The quad has a spring-applied brake on its drive shaft that holds it when power fails. Its caliper hangs from the frame above the shaft, and you are designing what it hangs from.

Datum is the shaft's axis. The caliper's flat top lies 125 mm above it and has four M8 threads, at 40 mm to each side and 17 mm fore and aft of their common middle. The brake disc runs 50 mm ahead of that middle. To left and right stand two steel frame tubes, 25 mm square, with their inner faces 70 mm from the middle. They lean about 10° and pass 14 mm aft of the threads' middle at this height.

The brake holds 200 N m, which its pads apply about 75 mm from the axis. Mud, salt and engine warmth. Twenty a year.

The pads push sideways with 200 N m / 0.075 m = 2.7 kN, 50 mm below the caliper's top, so the mounting has to take 133 N m of tipping. A flat plate welded between the two tubes does it: 140 mm long to fill the gap, which puts 0.95 kN on each end.

Over the 30 mm from tube to bolts that bends the plate with 29 N m. Less two 9 mm holes, a 70 × 5 mm section gives 132 MPa. The disc runs 64 mm ahead of the tubes, so the push also turns the plate in its own plane with 171 N m. At the bolts that is up to 55 N m on edge, which with the push itself adds 22 MPa: 154 in all, against 235 for S235. In 4 mm it would be 233, too near yield for a brake. The 70 mm length along the shaft also covers the leaning tubes at full width. Laser-cut with its four holes; the corners have a 6 mm radius.

The model, in CadQuery:

```python
"""Stop brake plate.

x runs across the shaft, y along it, z up. The origin is the middle of the four holes on the plate's underside, 125 mm above the shaft's axis.
"""

import cadquery as cq

TUBE = (30, 30, 2, 4)
SMALL_TUBE = (25, 25, 2, 4)
PLATE_T = 5
TOP_X = 110
STOP_BRAKE_BOLTS = [(x, y) for x in (-40, 40) for y in (-17, 17)]

half_x = TOP_X - TUBE[0] / 2 - SMALL_TUBE[0]
half_y = 35
bolts = STOP_BRAKE_BOLTS
d = 9

plate = (
    cq.Workplane("XY")
    .rect(2 * half_x, 2 * half_y)
    .extrude(PLATE_T)
    .edges("|Z")
    .fillet(6)
    .faces(">Z")
    .workplane(origin=(0, 0, PLATE_T))
    .pushPoints(bolts)
    .hole(d)
)

result = plate
```
